- Guides the lower run of a rubber track and presses it on the pool floor.
- Datum: the side frame's outer face; positions count outward.
- Track: 22 wide, from 5 to 27. The wheel runs on its tooth tips; teeth and band together are 5.5 thick, with 2.5 of tread outside.
- Wheel axis 28 above the floor.
- Bearing: 15 × 24 × 5, from 17.5 to 22.5. Its inner ring is clamped between a fixed stub, up to 17.8 in diameter, and a fixed cup of similar size from outside.
- Fixed cover from 31 outward.
- 25 N radial, about 95 rpm, in chlorinated water with sand.
- 30,000 a year.

The height settles the radii. The track below the wheel takes 5.5 + 2.5 = 8 mm of the 28, so the running face has a radius of 20. Flanges of 26 mm radius reach just past the band and clear the floor by 2 mm. The groove is 23.4 mm wide at its floor, which gives the track 0.7 mm a side.

A web 2.5 mm thick joins the rim to a ring round the bearing. The bearing presses in against a shoulder with 0.095 mm of interference. That only centres it; the other way, the track between the flanges keeps the wheel in place. The bearing's middle lies 4 mm outboard of the track's, a small tilting load of 25 × 4 = 100 N mm. The shoulder's 21.2 mm hole clears the stub.

Acetal slides well on wet rubber and does not rust. Two slides in the mould form the groove, which no straight pull could release.

The model, in CadQuery:

```python
"""Road wheel."""

import cadquery as cq

WALL = 2.5
ROOT = 1.2  # the radius in an inside corner between two walls
PRESS = 0.095  # on the diameter, in a moulding; it only centres: shoulders, and on a road wheel the track, hold along the axis
ROAD_R = 20
ROAD_FLANGE_R = 26
TRACK_W = 22
TRACK_IN = 5
GROOVE_IN, GROOVE_OUT = TRACK_IN - 0.5, TRACK_IN + TRACK_W + 0.5
WHEEL_BEARING = (15, 24, 5)
ROAD_BEARING = 17.5

low, high, seat, outside = GROOVE_IN - WALL, GROOVE_OUT + WALL, ROAD_BEARING, (WHEEL_BEARING[1] - PRESS) / 2
corners = [
    (17.6, low), (ROAD_FLANGE_R, low), (ROAD_FLANGE_R, GROOVE_IN - 0.6), (ROAD_R, GROOVE_IN - 0.2), (ROAD_R, GROOVE_OUT + 0.2),
    (ROAD_FLANGE_R, GROOVE_OUT + 0.6), (ROAD_FLANGE_R, high), (17.6, high), (17.4, seat), (14.4, seat), (14.3, seat + 5.5),
    (outside + 0.5, seat + 5.5), (outside, seat + 5), (outside, seat), (10.6, seat), (10.6, seat - WALL), (17.4, seat - WALL),
]
profile = (
    cq.Sketch()
    .polygon(corners + corners[:1])
    # the rounds in the groove end beside the track
    .vertices(cq.selectors.BoxSelector((ROAD_R - 0.1, low, -1), (ROAD_R + 0.1, high, 1)))
    .fillet(0.8)
    .reset()
    .vertices(cq.selectors.BoxSelector((14.35, seat - WALL - 0.1, -1), (17.5, seat + 0.1, 1)))
    .fillet(ROOT)
    .reset()
)
wheel = cq.Workplane("XZ").placeSketch(profile).revolve(360, (0, 0, 0), (0, 1, 0))

result = wheel
```
